- Grips eight lines side by side where they enter a robot's base, so that pull and twist never reach their plugs.
- Lines in order: three cables of 12 mm, three of 10 mm, one of 8 mm, and an 8 mm air hose.
- Holder: a steel strap screwed over the lining onto a flat floor. Its inside is 104 mm wide and 20 mm high, with 2.3 mm corner radii. The strap is 20 mm wide along the cables.
- The lining must open, so that lines with fitted plugs can be laid in, and must not creep out along the cables.
- The cables flex as they leave it; the strap's edges must not reach them.
- Two pieces per robot, 400 a year. Dry, some dust.

Splitting the lining through the cable centres lets finished cables be laid in. Every groove is then a half round, so one shape serves as both halves: the second is turned over about its long axis and the grooves still match.

Each half is 103.4 mm wide and 10 mm high. Its grooves are 0.4 mm smaller than their lines, which gives the grip when the strap is screwed down. Webs of 2.4 mm separate them, and about 4 mm of floor remains under the 12 mm cables along the gripped length.

The liner is 27 mm long, so it projects 3.5 mm beyond the strap at each end. There the grooves flare by 2 mm and cables bend over a rounded mouth. Ears 3 mm proud on both sides straddle the strap with 0.3 mm play and stop creep.

Eight grooves with flares would need a mould. At 400 a year, PA12 is sintered from powder and tumbled smooth for the jackets.

The part in OpenSCAD (millimetres):

```openscad
// Relief liner.

$fn = 96;

// diameters of the harness's cables, in the order of their lanes
RELIEF_LANES = [
    12, 12, 12,  // J1, J2, J3
    10, 10, 10,  // J4, J5, J6
    8,           // tool
    8            // air
];
CABLE_SQUEEZE = 0.4;
LANE_WEB = 2;
CLAMP_WIDE = 20;
RELIEF_SPAN = 104;
CLAMP_H = 20;
LINER_WIDE = 27;
LINER_EAR = 3;
LINER_FLARE = 2;
CORNER_R = 3;
BELL_R = 10;
eps = 0.01;

// Where the first n lanes end, measured from the edge of the first.
function lane_edge(cables, n) =
    n == 0 ? 0 : lane_edge(cables, n - 1) + cables[n - 1] + LANE_WEB;

// Where each cable lies across a clamp.
function lanes(cables) = [
    for (i = [0 : len(cables) - 1])
        (lane_edge(cables, i) + lane_edge(cables, i + 1) - lane_edge(cables, len(cables))) / 2
];

// Corners of an outline that is symmetric about X, from those of its upper half.
function both_sides(half) = concat(
    half,
    [for (i = [len(half) - 1 : -1 : 0]) [half[i][0], -half[i][1]]]
);

// A groove along Y that flares at both ends, with a rounded throat.
module groove(d) {
    end = LINER_WIDE / 2;
    bend = atan(1 / 2);
    throat = end - 2 * LINER_FLARE - BELL_R * tan(bend / 2);
    steps = 8;
    bell = concat(
        [[0, end + eps], [d / 2 + LINER_FLARE + eps / 2, end + eps]],
        [for (i = [steps : -1 : 0])
            let (a = bend * i / steps)
            [d / 2 + BELL_R * (1 - cos(a)), throat + BELL_R * sin(a)]]
    );
    rotate([90, 0, 0])
        rotate_extrude()
            polygon(both_sides(bell));
}

// One of two like halves that keep the cables off a saddle's edges: ears hold it, and its grooves flare at both ends.
module liner(span, height, cables) {
    side = span / 2 - 0.3;
    end = LINER_WIDE / 2;
    neck = CLAMP_WIDE / 2 + 0.3;
    xs = lanes(cables);

    difference() {
        union() {
            rotate([90, 0, 0])
                linear_extrude(height = LINER_WIDE, center = true)
                    hull() {
                        for (s = [-1, 1])
                            translate([s * (side - CORNER_R), CORNER_R - height / 2])
                                circle(r = CORNER_R);
                        translate([-side, -1])
                            square([2 * side, 1]);
                    }
            for (y = [-end, neck])
                translate([-side - LINER_EAR, y, CORNER_R - height / 2])
                    cube([2 * (side + LINER_EAR), end - neck, height / 2 - CORNER_R]);
        }
        for (i = [0 : len(cables) - 1])
            translate([xs[i], 0, 0])
                groove(cables[i] - CABLE_SQUEEZE);
    }
}

liner(RELIEF_SPAN, CLAMP_H, RELIEF_LANES);
```
